Each tap of a transformer winding is cabled to a terminal in the wall of an oil-filled insulating cylinder. This part carries the current through that wall to a contact inside. Radii are from the cylinder's axis.

- Wall: radius 190 to 200 mm, with a 20 mm hole. An O-ring of 3 mm cord seals round the part at radius 198.6 mm.
- Inside: a level copper contact 10 mm thick, whose back edge lies at radius 182 mm in a notch 25 mm wide. Moving fingers slide on its faces out to radius 168.2 mm.
- Outside: a shield's floor up to radius 205 mm, then a 2 mm washer and an M20 × 1.5 nut 10 mm thick.
- A cable lug M10 bolts on beyond the nut, with its bolt level.
- Everything stays within radius 270 mm.
- 350 A continuous, 5 kA for 3 s; oil at up to 100 °C.
- Quantity: 9,000 a year.

Nearly every feature is round and on one axis, so the stem is turned from copper bar. The slot and the two flats are then milled.

The inner end is a fork: a slot 10.1 mm wide and 10 mm deep takes the contact and is brazed to it above and below. The fork starts at radius 172 mm, 3.8 mm clear of the fingers.

Through the wall the shank is a smooth 19.9 mm. The thread starts only at radius 202 mm, so the O-ring seals on a plain surface, and it ends at 217 mm, level with the nut's outer face.

Beyond it the stem steps down to 18 mm, so the nut passes freely, and is flattened to a tongue 10 mm thick with a 10.5 mm hole for the lug. The full tongue has 170 mm², or 2.1 A/mm² at 350 A. Beside the hole only 65 mm² is left, or 5.4 A/mm². I accept that over so short a length; its temperature rise is to be tested.

CAD program (OpenSCAD, mm):

```openscad
// Tap stem. z = 0 is the cylinder's outer face, at radius 200; z points away from the cylinder's axis, and x is vertical.

$fn = 96;

TUBE_R = 200;
STEM_D = 20;
STEM_OUT = 52;
STEM_HOLE = 41;
TONGUE_FROM = 24;
TONGUE_T = 10;
LUG_HOLE = 10.5;
STEM_THREAD = [2, 17];
TONGUE_R = 9;
TIP_FILLET = 2;
CONTACT_T = 10;
FORK_R = 172;  // slotted end of a stem
FORK_FLOOR = 182;

eps = 0.01;
inner = FORK_R - TUBE_R;

// From the wall outward: thread M20 x 1.5, and the step down to the tongue.
function stem_shank() =
    let (r = STEM_D / 2, fit = r - 0.05, start = STEM_THREAD[0], end = STEM_THREAD[1])
    [[fit, start], [r, start], [r, end], [TONGUE_R, end + 1]];

// Quarter circle from +x to +y.
function arc(centre, r, steps = $fn / 4) =
    [for (i = [0 : steps]) centre + r * [cos(90 * i / steps), sin(90 * i / steps)]];

// Two flats and the hole for a cable lug M10.
module tongue(start, end, hole) {
    for (side = [-1, 1])
        translate([0, side * (TONGUE_T / 2 + 5), (start + end + eps) / 2])
            cube([STEM_D, 10, end - start + eps], center = true);
    translate([0, 0, hole])
        rotate([90, 0, 0])
            cylinder(d = LUG_HOLE, h = STEM_D, center = true);
}

// The slot that is brazed over the contact
module fork(floor) {
    translate([-(CONTACT_T + 0.1) / 2, -20, floor - TUBE_R - 20])
        cube([CONTACT_T + 0.1, 40, 20]);
}

difference() {
    rotate_extrude()
        polygon(concat(
            [[0, inner], [STEM_D / 2 - 0.05, inner]],
            stem_shank(),
            arc([TONGUE_R - TIP_FILLET, STEM_OUT - TIP_FILLET], TIP_FILLET),
            [[0, STEM_OUT]]
        ));
    tongue(TONGUE_FROM, STEM_OUT, STEM_HOLE);
    fork(FORK_FLOOR);
}
```
